- The moving member of a linear head: it pushes and pulls 700 N over a 300 mm stroke at 20 mm/s.
- Datum: middle of the head, on the rack's axis.
- Guides: two round bushings, 19.98 mm bore once fitted, from 20 to 42 mm either side of the middle. Both must stay filled at each end of the stroke.
- Drive: a pinion at the middle, axis square to the rack and 19 mm from its axis. It has 16 teeth, module 1.25, 20 degrees, profile shift +0.2, 16 mm face.
- Load: M8 screw at either end, with up to 70 N sideways at the tip.
- Total sweep within 800 mm.
- It is fed in from one end after the head is closed, past the pinion.
- The head has no end stops: the machine's limit switches end the stroke.
- Works exposed in dry indoor air, with grease on the teeth. 6,000 a year.

Filling both bushings at each end takes 300 + 84 = 384 mm. The rack is 400 mm long, which leaves 8 mm beyond the outer bushing face and a 700 mm sweep.

It is C45 bar, 19.94 mm across for 0.04 mm of play. The pitch line lies 8.75 mm from the axis and the teeth are 2.8 mm deep. On a round bar they are only 8.6 mm wide where they roll on the pinion, so 700 N gives about 950 MPa on the flanks. That calls for induction hardening. Centreless grinding then gives the bushings a true surface, and blackening gives some protection in the open.

There are 103 tooth gaps at 3.927 mm pitch. The last one runs out through each end face, so the rack can be fed past the pinion from either end. It can be driven right out the same way, and drop a lifted load, so the head must not run without the machine's limit switches. For lifting, the motor must also have a brake: once the switches cut its power, the load can turn the gears back and run down. Each end has an M8 thread 15 mm deep. At full reach, the side load bends the toothed section to about 35 MPa.

CAD program (build123d, mm):

```python
"""Rack. Along z, with its teeth toward +x and a gap at mid length."""

import math
from build123d import *

LEAD_IN = 0.4
PRESSURE_ANGLE = 20
RACK_PINION = dict(module=1.25, teeth=16, shift=0.2, face=16, backlash=0.08)
RACK_D = 20
RACK_PLAY = 0.06  # the bushings close by 0.02 as they are pressed in
RACK_LENGTH = 400
RACK_CHAMFER = 1
RACK_BACKLASH = 0.08
RACK_MODULE = RACK_PINION["module"]
RACK_PITCH = math.pi * RACK_MODULE
RACK_GAPS = 2 * math.ceil(RACK_LENGTH / 2 / RACK_PITCH) + 1  # the last gap runs out through each end face, so that the ends pass the pinion
RACK_PITCH_LINE = RACK_D / 2 - RACK_MODULE  # from the bar's axis
RACK_THREAD, RACK_THREAD_DEPTH, RACK_TAP_DRILL, RACK_DRILL_DEPTH = 8, 15, 6.8, 19  # M8 for the load, both ends


def rise(depth, angle):
    return depth * math.tan(math.radians(angle))


def turned(profile, at=(0, 0)):
    """A solid of revolution from (diameter, z) corners, about the upright through at."""
    with BuildPart(mode=Mode.PRIVATE) as body:
        with BuildSketch(Plane.XZ):
            Polygon(*[(d / 2, z) for d, z in profile], align=None)
        revolve(axis=Axis.Z)
    return body.part.moved(Location(at))


def blind_hole(steps, z, way, at=(0, 0), lead=LEAD_IN):
    """A drilled hole from the face at z, way 1 up or -1 down: (diameter, depth) steps, a lead-in and the drill's point."""
    first = steps[0][0]
    profile, depth = [(0, 0), (first + 2 * lead, 0)], lead
    for d, end in steps:
        profile += [(d, depth), (d, end)]
        depth = end
    profile.append((0, depth + rise(steps[-1][0] / 2, 31)))
    return turned([(d, z + way * h) for d, h in profile], at)


d, half = RACK_D - RACK_PLAY, RACK_LENGTH / 2
root = RACK_PITCH_LINE - 1.25 * RACK_MODULE
gap = lambda x: (RACK_PITCH / 2 + RACK_BACKLASH) / 2 + rise(x - RACK_PITCH_LINE, PRESSURE_ANGLE)
with BuildPart() as rack:
    Cylinder(d / 2, RACK_LENGTH, rotation=(0, 0, 180))
    chamfer(rack.edges().filter_by(GeomType.CIRCLE), RACK_CHAMFER)
    with BuildSketch(Plane.XZ):
        with GridLocations(0, RACK_PITCH, 1, RACK_GAPS):
            Polygon((root, gap(root)), (root, -gap(root)), (d / 2 + 0.5, -gap(d / 2 + 0.5)), (d / 2 + 0.5, gap(d / 2 + 0.5)), align=None)
    extrude(amount=d / 2, both=True, mode=Mode.SUBTRACT)
    for way in (1, -1):
        add(blind_hole([(RACK_THREAD, RACK_THREAD_DEPTH), (RACK_TAP_DRILL, RACK_DRILL_DEPTH)], -way * half, way), mode=Mode.SUBTRACT)

result = rack.part
```
